A small quadcopter, 56 g at its heaviest, stands on four of these; that makes 100 a year.

The datum is the underside of the wooden strip that holds the foot, 9.5 mm above the floor. The strip is 1.6 mm thick. Its through slot is 1.8 mm wide, with a straight length of 8 mm and round ends, and runs along the craft's arm. The slot is closed above by the arm, so the foot can be glued against that too.

A bought rubber end cap goes over the lower end: 2.5 mm round bore, 0.8 mm wall and sole, 3.5 mm long. It is glued on, and needs something to stop against.

The battery hangs 7.4 mm below the datum and the motors' ends 7.0 mm, and neither may touch a level floor. Beginners land on one foot and drift sideways. Use is indoors and dry.

The slot takes a flat tab 1.6 mm thick, so the foot is routed from a maple stick. The grain runs from toe to tenon; across it, a hard sideways landing could split the tab.

The tenon is 8 mm wide and 1.6 mm long, with 0.3 mm chamfers to start it in the slot. It stops against the wood above. Below the strip the tab narrows from 8 to 5.6 mm over 6 mm, then steps in to a 2.7 mm toe. With the cap's 0.8 mm sole that makes the 9.5 mm, and the battery clears the floor by 2.1 mm.

The toe tapers from 3.6 to 2.4 mm, so the cap starts easily and stretches tight. It stops on shoulders 1 mm wide, whose inside corners have a 0.7 mm radius.

The craft's whole weight acting sideways on one foot gives 0.55 x 9.5 / (8 x 1.6²/6) = 1.5 MPa at the strip. Hard landings still have to be tried.

The part in OpenSCAD (millimetres):

```openscad
// Foot.

$fn = 96;

STICK_T = 1.6;
CORNER_R = 0.7;  // the router bit rounds the inside corners
LEAD_IN = 0.3;  // at the tenon's end
FOOT_TOP_W = 8;
FOOT_TIP_W = 5.6;
FOOT_H = 6;
TOE_L = 2.7;  // the foot runs on inside its rubber cap
TOE_ROOT_W = 3.6;
TOE_TIP_W = 2.4;

// A tapered tab: the straight part above y = 0 is its tenon, and the narrow end its toe.
module foot_outline() {
    half = [
        [TOE_TIP_W / 2, -FOOT_H - TOE_L],
        [TOE_ROOT_W / 2, -FOOT_H],
        [FOOT_TIP_W / 2, -FOOT_H],
        [FOOT_TOP_W / 2, 0],
        [FOOT_TOP_W / 2, STICK_T - LEAD_IN],
        [FOOT_TOP_W / 2 - LEAD_IN, STICK_T]
    ];
    offset(r = -CORNER_R)
        offset(delta = CORNER_R)
            polygon(concat(half, [for (i = [len(half) - 1 : -1 : 0]) [-half[i][0], half[i][1]]]));
}

linear_extrude(height = STICK_T)
    foot_outline();
```
